We need the straight side members of an octagonal bumper round a 30 kg contest robot, eight a year.

Datum: the member's middle, on its underside.
- At both ends it meets a diagonal bar, 20 mm wide and 25 mm high, that runs off at 45°. The centre lines cross 127 mm from the middle.
- A flat deck lies underneath and an armour bracket on top, joined by M4 bolts at ±30 mm.
- Corner plates lie on top, with M4 bolts at ±88 and ±112 mm.
- All bolts stand on the centre line. Round each goes an 8 mm sleeve, dropped in from above, that carries the clamping force.

The robot hits walls at 1 m/s, which is 15 J, and the blow enters near the corners. Indoor use. Keep it light.

The member has to match the bars' 20 x 25 mm outline, clamp flat at six bolts and stay light. Box tube in 6061 with a 1.5 mm wall does this: 126 mm² x 254 mm is about 86 g, where solid bar would weigh some 340 g. It only needs sawing and drilling, then black anodising.

Both ends are cut at 22.5°, half the corner angle, so tube and bar meet face to face. Each cut stands 0.2 mm short of the corner, which leaves play for saw errors. The outer side is therefore the longer one.

A thin wall would cave in under an M4 bolt. Each bolt hole is 4.5 mm through both walls, and the top wall is opened to 8.1 mm. The sleeve drops through and stands on the bottom wall, so the bolt squeezes sleeve and wall instead of the hollow.

CAD program (build123d, mm):

```python
"""Side tube."""

import math
from build123d import *

CLEAR = {3: 3.4, 4: 4.5, 5: 5.5, 6: 6.6}
TUBE_W, TUBE_H, TUBE_WALL = 20, 25, 1.5
CRUSH_SLEEVE = dict(outer=[(8, TUBE_H - TUBE_WALL)], inner=[(CLEAR[4], TUBE_H - TUBE_WALL)])  # carries each bolt's force across a tube
RING_CORNER = 127
MITRE = 22.5
SIDE_BOLTS = (88, 112)
ARMOUR_BOLT = 30
Z = Vector(0, 0, 1)
ON = (Align.CENTER, Align.CENTER, Align.MIN)
CUT = Mode.SUBTRACT


def aim(at, way, x=None):
    """A place whose z points along way."""
    return Location(Plane(at, x_dir=x, z_dir=way))


def rods(starts, way, d, length, mode=Mode.ADD):
    with Locations(*[aim(p, way) for p in starts]):
        Cylinder(d / 2, length, align=ON, mode=mode)


def bores(starts, way, d, depth):
    rods(starts, way, d, depth, CUT)


def tube_section(wall):
    with BuildSketch(Plane.YZ) as face:
        with Locations((0, TUBE_H / 2)):
            Rectangle(TUBE_W, TUBE_H)
            Rectangle(TUBE_W - 2 * wall, TUBE_H - 2 * wall, mode=CUT)
    return face.sketch


SIDE_TUBE_HALF = RING_CORNER - 0.2
half = SIDE_TUBE_HALF
bolts = [end * x for end in (-1, 1) for x in (ARMOUR_BOLT, *SIDE_BOLTS)]
mitre = MITRE

with BuildPart() as tube:  # its longer side, +y, faces outward, and the sleeves go in from above
    extrude(tube_section(TUBE_WALL), half + (TUBE_W if mitre else 0), both=True)
    for end in (-1, 1) if mitre else ():
        split(bisect_by=Plane((end * half, 0, 0), z_dir=(-end * math.cos(math.radians(mitre)), math.sin(math.radians(mitre)), 0)))
    bores([(x, 0, 0) for x in bolts], Z, CLEAR[4], TUBE_H)
    bores([(x, 0, TUBE_H - TUBE_WALL if mitre else 0) for x in bolts], Z, CRUSH_SLEEVE["outer"][0][0] + 0.1, TUBE_WALL)

result = tube.part
```
